Design the end piece that joins a table's feed stem to the table. Through this joint pass cooling water, 24 A at 13.56 MHz, and the torque that turns the stem, 9 N m at most.

Datum: the table's flat underside, on its axis. The copper stem is 20 mm in diameter, ends flush with the datum and carries two 6 mm water bores, 5.5 mm off the axis. They meet two 7 mm holes in the table. The water must not escape along the joint.

Below the table lies a plastic insulator, 15 mm thick with a 24 mm bore, which is clamped up against it. You may sink a pocket in its top face for your piece, but a vacuum seal's groove begins there at 56 mm diameter. The piece is fixed to the stem before assembly. Volume: 20 a year.

The current wants copper, and so does a soldered joint to a copper stem. The head is milled from OFHC plate, with a 20.1 mm bore for silver solder.

A round head would slip in its pocket, so it is a 42 mm square with 8 mm corner radii. The corners reach r 26.4, inside the seal groove at r 28. At 8 mm thick it leaves 7 mm of insulator beneath it to press it against the table. In a pocket of the full 8 mm it would only lie flush, and the O-ring would push it off its contact. So the pocket must be cut 0.03 to 0.06 mm shallower than the head is thick.

The top face carries the RF contact and the water seal. A groove from 30 to 36.8 mm diameter, 1.9 mm deep, takes a 30 × 2.5 O-ring squeezed 24 %. It encloses both water holes and leaves 2.6 mm of metal to the flats. The head is nickel-plated where water wets it.

CAD program (FreeCAD, mm):

```python
"""Stem head."""

import FreeCAD as App
import Part
from FreeCAD import Vector

STEM_D = 20
STEM_HEAD = 42
STEM_HEAD_T = 8
STEM_HEAD_R = 8


def drill(d, z0, z1):
    return Part.makeCylinder(d / 2, z1 - z0, Vector(0, 0, z0))


def sleeve(outside, bore, z0, z1):
    return drill(outside, z0, z1).cut(drill(bore, z0, z1))


head = Part.makeBox(STEM_HEAD, STEM_HEAD, STEM_HEAD_T, Vector(-STEM_HEAD / 2, -STEM_HEAD / 2, -STEM_HEAD_T))
corners = [e for e in head.Edges if e.BoundBox.ZLength > STEM_HEAD_T / 2]
head = head.makeFillet(STEM_HEAD_R, corners)
head = head.cut(drill(STEM_D + 0.1, -STEM_HEAD_T, 0))
head = head.cut(sleeve(36.8, 30, -1.9, 0))

result = head
Part.show(result)
```
